- Lets a bolted electrical joint stay tight although it is mounted on a plastic block.
- Datum: underside of the block's deck, bolt axis.
- Deck: 12 thick, may come out slightly thicker; hole 12.1. The hollow below is 17 across at its mouth and narrows to 15.7 at the deck.
- On the deck lies an aluminium terminal, 4.5 thick, with an 8.5 hole. A copper contact lies flat on top of that.
- An M6 bolt passes through everything from below, with a conical washer 14 across. Clamp force 8 kN.
- Tightening a cable pushes the terminal sideways with an estimated 3.6 kN.
- Aluminium may be loaded to 144 MPa.
- Indoor side of an outdoor box, damp. 400,000 a year.

Plastic under a bolt creeps, and the joint then heats. This piece takes the whole clamp force instead. It is a steel sleeve 12.25 long from flange to shoulder, so the terminal seats on steel even when the deck is a little thick. The terminal can float by the difference, which does no harm to the joint.

The sleeve is 12 across with a 6.4 bore: 8000/81 = 99 MPa. Its shoulder meets the aluminium on the ring between 12 and 8.5, so 8000/56.4 = 142 MPa, close to the limit.

A spigot 8.4 across centres the terminal and takes the sideways push: 3600/(8.4 x 3.5) = 122 MPa. It is 3.5 high and ends 1 mm below the contact, so it can't hold the joint open.

A flange 15 across and 2 thick catches under the deck and carries the washer. The stepped tube is cold formed as a cup from C10C, its web pierced out, then zinc plated.

The model, in CadQuery:

```python
"""Spacer."""

import cadquery as cq

M6_CLEAR = 6.4
DECK = 12
SPACER_D = 12
SPACER_FLANGE = (15, 2)
SPIGOT = (8.4, 3.5)
SPACER_L = DECK + 0.25  # flange to shoulder: the lug seats on steel even over the thickest deck


def spacer_section():
    """Half section; its flange catches behind the block's deck, at z = 0."""
    (flange, under), (spigot, over) = SPACER_FLANGE, SPIGOT
    return (
        cq.Workplane("XZ")
        .polyline([
            (M6_CLEAR / 2, -under), (flange / 2, -under), (flange / 2, 0), (SPACER_D / 2, 0), (SPACER_D / 2, SPACER_L),
            (spigot / 2, SPACER_L), (spigot / 2, SPACER_L + over), (M6_CLEAR / 2, SPACER_L + over),
        ])
        .close()
    )


spacer = spacer_section().revolve(360, (0, 0, 0), (0, 1, 0))

result = spacer
```
